The lid of a hand-worn worm drive closes the housing, carries one end of the output shaft and shows the therapist where the axis is.

Datum: output axis at the housing joint; x forward, y up, z outward.
- Output shaft: 4 mm journal up to z = 11.1, in a bush of 4 × 7 × 4 mm from z = 7.5. Radial load about 210 N.
- Worm bearings: 19 × 6 mm, on the axis y = 24, z = 0, at x = ±14 to ±20. Thrust 240 N, half of it here.
- Gearmotor: 16 mm, behind the worm to x = −80.5. A plate on its front, 19 mm along y, 20 mm along z and 1.5 mm thick, from x = −29.5 to −28, keeps it from turning between the housing's two walls.
- Worm wheel: 39 mm across, on the output axis, from z = −3.5 to 3.5.
- Lower housing: 5 mm posts up to z = 7.9 at (0, 34), (−20.5, −12.5), (−90, 26.5); rim lip 0.8 mm thick and 1.2 mm high.
- Circuit board: back face at z = 7.2.
- Socket at the rear: y = 0.5, 13.2 mm wide, up to z = 6.
- Opened for repairs. 1,000 a year.

The bush load decides the material: 210 N on a thin lid would let the shaft lean, so I mould it in PA6-GF30 and rib the bush's boss to the roof with six ribs. The boss ends on the board's back and steadies it. The bush's seat has a 3 mm straight grip and then a taper, so it goes in square.

A round cap, 32 mm across and 1.5 mm proud, sits on the axis. It makes room for the bush and gives the therapist a mark to centre on the knuckles.

Walls are 1.8 mm, with open half-round seats for bearings and motor that release straight from the tool. The three posts enter sockets 1 mm deep and dowel the halves, and tapping screws in sunk wells hold them. The rim is cut back to take the lip, which keeps grease in without a seal.

CAD program (CadQuery, mm):

```python
"""Outer case."""

import math
import cadquery as cq

DRAFT = 1.0
RIB_DRAFT = 0.55
LEAD_IN = 0.3
SCREW_BOSS = 5.0
SCREW_CLEAR = 2.5
SCREW_WELL = 4.8
SCREW_FLOOR = 1.6
RIB_T = 1.5
CASE_HALF, CASE_WALL, CASE_EDGE_R, LAP, HINGE_R, HINGE_CAP = 12, 1.8, 3, (0.8, 1.2), 23, (16, 1.5)
CASE_REAR = -98
CASE_OUTLINE = [(0, 0, HINGE_R), (15.5, 33, 8), (CASE_REAR + 9, 26, 9), (CASE_REAR + 4, -7.5, 4), (-62, -71.5, -60)]
CASE_SCREWS = [(0, 34), (-20.5, -12.5), (-90, 26.5)]
SCREW_SEAT = 9.5
BOSS_SPIGOT = (0.1, 1)
CASE_FLOOR, CRADLE_FOOT, SEAT_RIB, THRUST_RIB, BEARING_LEDGE, END_PLAY = CASE_HALF - CASE_WALL, 12, 2.0, 2.4, 1.75, 0.15
WORM_MODULE = 1.0
WHEEL_TEETH = 36
WORM_D = 12
WORM_Y = (WORM_D + WORM_MODULE * WHEEL_TEETH) / 2
BEARING = (8, 11.5, 19)
BEARING_W = 6
WORM_SEAT = 14
MOTOR_D = 16
MOTOR_FACE = -29.5
MOTOR_PLATE = (19, 20, 1.5)
MOTOR_REST_X = -71
MOTOR_FLOAT = 0.4
CAP_BUSH = (4, 7, 4)
CAP_BUSH_Z = 7.5
CAP_RIBS = 6
BUSH_GRIP = (0.05, 3)
BOARD_T = 1.2
BOARD_Z = 6
SOCKET = (15, 13.2, 11.5)
SOCKET_Y = 0.5


def slope(angle):
    return math.tan(math.radians(angle))


def polar(radius, angle, centre=(0, 0)):
    return (centre[0] + radius * math.cos(math.radians(angle)), centre[1] + radius * math.sin(math.radians(angle)))


def headings(wheels):
    """Directions of the straights of a belt round wheels (u, v, radius); a positive radius turns it to the left."""
    spans = [(b[0] - a[0], b[1] - a[1], b[2] - a[2]) for a, b in zip(wheels, wheels[1:])]
    return [math.degrees(math.atan2(dv, du) - math.asin(min(max(dr / math.hypot(du, dv), -1), 1))) for du, dv, dr in spans]


def block(x, y, z):
    """A drafted rib or pad over the spans x and y, which narrows from z[0] to z[1] and has its size there."""
    grow = abs(z[1] - z[0]) * slope(RIB_DRAFT)
    width, depth = abs(x[1] - x[0]), abs(y[1] - y[0])
    return (
        cq.Workplane("XY", origin=(sum(x) / 2, sum(y) / 2, z[0]))
        .rect(width + 2 * grow, depth + 2 * grow)
        .workplane(offset=z[1] - z[0])
        .rect(width, depth)
        .loft(ruled=True)
    )


def post(at, diameter, z):
    """A drafted boss or core pin, which narrows from z[0] to z[1] and has its diameter there."""
    height = z[1] - z[0]
    cone = cq.Solid.makeCone(
        diameter / 2 + abs(height) * slope(RIB_DRAFT), diameter / 2, abs(height),
        cq.Vector(*at, z[0]), cq.Vector(0, 0, math.copysign(1, height)),
    )
    return cq.Workplane(obj=cone)


def turned(profile):
    """A round piece about Z from corners (diameter, z)."""
    return (
        cq.Workplane("XZ")
        .polyline([(diameter / 2, z) for diameter, z in profile])
        .close()
        .revolve(360, (0, 0, 0), (0, 1, 0))
    )


def ring_outline(wheels, inset):
    """The outline of a closed belt round the wheels, shifted to its left."""
    ways = headings([wheels[-1], *wheels, wheels[0]])
    outline = cq.Workplane("XY").moveTo(*polar(wheels[0][2] - inset, ways[0] - 90, wheels[0]))
    for wheel, following, before, after in zip(wheels, [*wheels[1:], wheels[0]], ways, ways[1:]):
        radius = wheel[2] - inset
        turn = (after - before) % 360 if wheel[2] > 0 else -((before - after) % 360)
        outline = outline.threePointArc(
            polar(radius, before + turn / 2 - 90, wheel), polar(radius, after - 90, wheel)
        ).lineTo(*polar(following[2] - inset, after - 90, following))
    return outline.close()


def tub(wheels, inset, floor, edge_r):
    """A drafted body on a belt's outline, from its rim to its floor's level, with a round edge there."""
    return ring_outline(wheels, inset).extrude(floor, taper=1.5 * DRAFT).faces(">Z").edges().fillet(edge_r)


def worm_rib(x, foot, diameter):
    """A rib across the worm's axis between the levels x, notched round that diameter."""
    notch = cq.Workplane("YZ", origin=(min(x) - 1, WORM_Y, 0)).circle(diameter / 2).extrude(abs(x[1] - x[0]) + 2)
    return block(x, (foot, 2 * WORM_Y), (CASE_HALF, 0)).cut(notch)


def case_half():
    """The tub, and the cradles of bearings, motor plate and motor."""
    ledge, ribs = BEARING[2] - 2 * BEARING_LEDGE, []
    for out in (1, -1):
        near, middle, far = out * (WORM_SEAT - END_PLAY), out * (WORM_SEAT + BEARING_W / 2), out * (WORM_SEAT + BEARING_W + END_PLAY)
        ribs += [((near - out * RIB_T, near), WORM_Y - 3, ledge), ((middle - SEAT_RIB / 2, middle + SEAT_RIB / 2), CRADLE_FOOT, BEARING[2]), ((far, far + out * THRUST_RIB), CRADLE_FOOT, ledge)]
    # The gearmotor floats on the worm, so that the bearings take all thrust; its plate only keeps it from turning
    behind_plate = MOTOR_FACE - MOTOR_FLOAT - RIB_T
    ribs += [((x, x + RIB_T), CRADLE_FOOT, MOTOR_D + MOTOR_FLOAT) for x in (MOTOR_FACE + MOTOR_PLATE[2] + MOTOR_FLOAT, behind_plate, MOTOR_REST_X)]
    # A tie along the ribs' feet braces the rear thrust rib; the front one stands against the wall
    cradles = block((behind_plate, -WORM_SEAT - (BEARING_W - SEAT_RIB) / 2), (CRADLE_FOOT, CRADLE_FOOT + RIB_T), (CASE_HALF, 0))
    for rib in ribs:
        cradles = cradles.union(worm_rib(*rib))
    cradles = cradles.intersect(tub(CASE_OUTLINE, CASE_WALL - 0.8, CASE_FLOOR + 0.5, 1.5))
    return (
        tub(CASE_OUTLINE, 0, CASE_HALF, CASE_EDGE_R)
        .cut(tub(CASE_OUTLINE, CASE_WALL, CASE_FLOOR, 1))
        .union(cradles)
    )


def bush_seat(outside, length):
    """A moulded seat along Z from its floor: a straight grip, then a taper that leads the bush in."""
    grip = outside - BUSH_GRIP[0]
    return turned([(0, 0), (grip, 0), (grip, -BUSH_GRIP[1]), (outside + 2 * LEAD_IN, -length - 1), (0, -length - 1)])


def socket_window():
    return block((CASE_REAR - 1, CASE_REAR + CASE_WALL + 1), (SOCKET_Y - SOCKET[1] / 2 - 0.2, SOCKET_Y + SOCKET[1] / 2 + 0.2), (-2, BOARD_Z + 0.2))


BOSS_TOP = SCREW_SEAT - SCREW_FLOOR

lap = (
    ring_outline(CASE_OUTLINE, CASE_WALL - LAP[0] - 0.2).extrude(LAP[1] + 0.2)
    .cut(ring_outline(CASE_OUTLINE, CASE_WALL + 0.3).extrude(LAP[1] + 0.2))
)
case = case_half().cut(lap).cut(socket_window())

# The round hinge cap, which the therapist centres on the knuckles
case = case.union(turned([(0, CASE_HALF - 1), (2 * HINGE_CAP[0], CASE_HALF - 1), (2 * HINGE_CAP[0], CASE_HALF), (2 * (HINGE_CAP[0] - HINGE_CAP[1]), CASE_HALF + HINGE_CAP[1]), (0, CASE_HALF + HINGE_CAP[1])]))
case = case.cut(turned([(0, CASE_FLOOR), (2 * HINGE_CAP[0] - 2, CASE_FLOOR), (2 * (HINGE_CAP[0] - HINGE_CAP[1]) - 2, CASE_FLOOR + HINGE_CAP[1]), (0, CASE_FLOOR + HINGE_CAP[1])]))

# A ribbed boss for the output shaft's bush; it ends on the board's back
roof, back = CASE_FLOOR + HINGE_CAP[1] + 0.5, BOARD_Z + BOARD_T
case = case.union(post((0, 0), CAP_BUSH[1] + 2 * CASE_WALL, (roof, back)))
cap_rib = block((CAP_BUSH[1] / 2 + 1, HINGE_CAP[0] - 1.8), (-RIB_T / 2, RIB_T / 2), (roof, back + 1))
for k in range(CAP_RIBS):
    case = case.union(cap_rib.rotate((0, 0, 0), (0, 0, 1), k * 360 / CAP_RIBS))
case = case.cut(bush_seat(*CAP_BUSH[1:]).translate((0, 0, CAP_BUSH_Z + CAP_BUSH[2])))

# The lower housing's posts enter these, and dowel the halves
for at in CASE_SCREWS:
    case = (
        case.union(post(at, SCREW_WELL + 2.4, (CASE_FLOOR + 0.5, BOSS_TOP - BOSS_SPIGOT[1])))
        .cut(post(at, SCREW_BOSS + BOSS_SPIGOT[0], (BOSS_TOP - 2 * BOSS_SPIGOT[1], BOSS_TOP)))
        .cut(post(at, SCREW_WELL, (CASE_HALF + 1, SCREW_SEAT)))
        .cut(cq.Workplane("XY", origin=(*at, SCREW_SEAT)).circle(SCREW_CLEAR / 2).extrude(2, both=True))
    )

result = case
```
